In the waist of a desk robot, a bearing's outer ring sits in a plastic seat that is open above, and this part keeps it down. Taking the waist axis at the ring's top face as datum, the ring is 23 mm outside and 20 mm inside, and a 19 mm hub turns through it; round it lies a flat recess level with the ring, from x = -13 to 15 and y = ±18, with M2 inserts at x = ±3, y = ±14.3. The trunk's floor turns 1.8 mm above the datum. A knock on the head tips the joint sideways with 2 N m and can lift one side of the ring with up to 90 N, and a push in the back lifts its front or rear edge with about 45 N; 40 a year, indoors.

There is 1.8 mm of height, and the floor above must turn freely. A plate 1.2 mm thick with flush countersunk screws leaves 0.6 mm. Nylon that thin would bend under 90 N, so it is 6061-T6, laser-cut from sheet, countersunk and tumbled.

The 21.4 mm hole overlaps the outer ring by 0.8 mm all round. It stays clear of the inner ring and leaves 1.2 mm to the turning hub.

The screws sit at the sides, where the larger load comes. The plate bends most at the line of the screws, where 8.3 mm of its width is left beside the countersinks: 90 N x 2.8 mm over 2.0 mm³ gives 126 MPa, under half of the alloy's yield.

The outline is 25 x 35 mm with cut corners and fits the recess either way round. The weak place is fore and aft, where only 1.8 mm of rim is left and the nearest screws are 17 mm away. The 45 N from a push has to be tested there.

CAD program (CadQuery, mm):

```python
"""Waist retainer."""

import cadquery as cq

M2_CLEAR = 2.2
FLAT_D = 3.5
RETAINER, RETAINER_R, RETAINER_T, RETAINER_BORE = [(12.5, 8.5), (5, 17.5), (-5, 17.5), (-12.5, 8.5)], 2, 1.2, 21.4  # over the waist bearing
RETAINER_HOLES = [(u * 3, v * 14.3) for u in (-1, 1) for v in (-1, 1)]


def both_sides(half):
    """An outline of (x, y) for y above 0, closed by its mirror image."""
    return half + [(x, -y) for x, y in reversed(half)]


plate = (
    cq.Workplane("XY")
    .polyline(both_sides(RETAINER))
    .close()
    .extrude(RETAINER_T)
    .edges("|Z")
    .fillet(RETAINER_R)
    .faces(">Z")
    .workplane(origin=(0, 0, RETAINER_T))
    .hole(RETAINER_BORE)
    .pushPoints(RETAINER_HOLES)
    .cskHole(M2_CLEAR, FLAT_D, 90)
)

result = plate
```
